- Stiffens the thin roof of a sprayer's hood under a sensor mast.
- Datum: the mast's axis, on the underside of the 2 mm aluminium roof.
- Mast foot, above the roof: four M5 screws at ±29 mm across and ±15 mm fore and aft.
- The roof has two more M5 holes, ±195 mm across.
- The mast goes on when the hood is closed, so no hand or spanner can get underneath.
- Under the roof, the side panels' flanges begin ±225 mm across. A cable grommet begins 39 mm ahead of the axis.
- Load: a sideways knock of 100 N on the camera, 230 mm above the roof.
- Damp air; little weight wanted so high up.
- One per machine, 40 a year.

A 100 N knock at 230 mm puts 23 N m into a 2 mm roof, which would dent. A channel beneath spreads it to the sides.

It is laser-cut from 2 mm 5052 aluminium and folded to a U, 60 mm wide, 22 mm deep and 436 mm long. Its ends stop 7 mm short of the side flanges, and its front edge lies 9 mm from the grommet. The section modulus is about 510 mm³, so even the full 23 N m bends it with only 45 MPa. A plain strip of the same sheet would have 40 mm³.

Six 6.4 mm holes take pressed-in M5 nuts, four under the mast and two near the ends, so all screws go in from above. An open channel resists twist poorly. Against a knock from the front, the roof sheet has to help.

The model, in CadQuery:

```python
"""Mast beam."""

import cadquery as cq

CLINCH_HOLE = {4: 5.4, 5: 6.4, 6: 8.7}


def corners(x, y):
    return [(i * x, j * y) for i in (-1, 1) for j in (-1, 1)]


ROOF_X = 250
ROOF_T = 2
MAST_SCREWS, BEAM_SCREWS, BEAM_W = corners(29, 15), [(-195, 0), (195, 0)], 60
BASE = (True, True, False)

length = 2 * (ROOF_X - 32)

channel = (
    cq.Workplane("XY", origin=(0, 0, -22))
    .box(length, BEAM_W - 2 * ROOF_T, 22 - ROOF_T, centered=BASE)
    .faces(">Z")
    .edges("|X")
    .fillet(ROOF_T)
)

beam = (
    cq.Workplane("XY", origin=(0, 0, -22))
    .box(length, BEAM_W, 22, centered=BASE)
    .faces(">Z")
    .edges("|X")
    .fillet(2 * ROOF_T)
    .cut(channel)
    .faces(">Z")
    .workplane(origin=(0, 0, 0))
    .pushPoints(MAST_SCREWS + BEAM_SCREWS)
    .hole(CLINCH_HOLE[5])
)

result = beam
```
